This gear turns the drive of a small robot vacuum through a right angle, from a vertical pinion to the horizontal wheel axle, at 2 to 1 down. The pinion is acetal, with 12 teeth of module 0.5, 20 degrees and a 7.2 mm tip diameter, and its teeth stand from 4.2 to 8.2 mm above the axle's centre line; measured along the axle from the pinion's axis, a shaft shoulder lies at 1.4, a knurled 2 mm seat runs outward from it, and a wheel hub is pressed up against this part at 6.0, while a cover leaves a radius of 7.4 round the axle. A stalled motor puts 20 mN m on the pinion, hair and dust get in, and 200,000 are needed a year.

Twice the pinion's 12 teeth gives 24, at a pitch radius of 6 mm. I mould the gear in PA6, because it wears less against an acetal pinion than acetal would.

The hub is 4.6 mm long and fills the space from shoulder to wheel, so pressing it home sets the mesh without a gauge. Its 1.95 mm bore grips the knurl. The teeth stand on a 1.2 mm disc of 7 mm radius, which clears the cover by 0.4 mm. The disc's face lies 3.8 mm from the pinion's axis, 0.2 mm beyond the pinion's tips.

The teeth run from 5.8 to 6.9 mm radius, and their roots widen outward, as a crown gear's must. At stall each sees 20 / 3 = 6.7 N. With that load at the tip, the root stress is about 6 x 6.7 x 1.2 / (1.1 x 1.3²) = 26 MPa, which PA6 carries for a short stall.

CAD program (CadQuery, mm):

```python
"""Crown gear."""

import cadquery as cq

MODULE = 0.5
PINION_TEETH = 12
CROWN_TEETH = 24
PINION_SHIFT = 0.3
SHAFT_D = 2.0
TIGHT = 0.05
HUB_X = 6.0
CROWN_ROOT, CROWN_HIGH, CROWN_SEAT = MODULE * (PINION_TEETH / 2 + 1.3 + PINION_SHIFT), 1.2, 1.4


def make_crown_gear():
    """From the end of its hub at z = 0; the teeth stand up toward the pinion's axis at z = HUB_X."""
    face, pitch, bore = HUB_X - CROWN_ROOT, MODULE * CROWN_TEETH / 2, (SHAFT_D - TIGHT) / 2
    inner, outer, end = pitch - 0.2, pitch + 0.9, HUB_X - CROWN_SEAT
    crown = (
        cq.Workplane("XZ")
        .polyline([(bore, 0), (2.2, 0), (2.3, face - 1.2), (outer + 0.1, face - 1.2), (outer + 0.1, face), (2.3, face), (2.2, end), (bore + 0.2, end), (bore, end - 0.3)])
        .close()
        .revolve(360, (0, 0), (0, 1))
    )

    def tooth_section(root, tip):
        return [(-root, face), (root, face), (tip, face + CROWN_HIGH), (-tip, face + CROWN_HIGH)]

    tooth = (
        cq.Workplane("YZ", origin=(inner, 0, 0))
        .polyline(tooth_section(0.5, 0.17))
        .close()
        .workplane(offset=outer - inner)
        .polyline(tooth_section(0.8, 0.1))
        .close()
        .loft()
        .val()
    )
    teeth = cq.Workplane("XY").polarArray(0, 0, 360, CROWN_TEETH).eachpoint(lambda loc: tooth.moved(loc))
    return crown.union(teeth)


result = make_crown_gear()
```
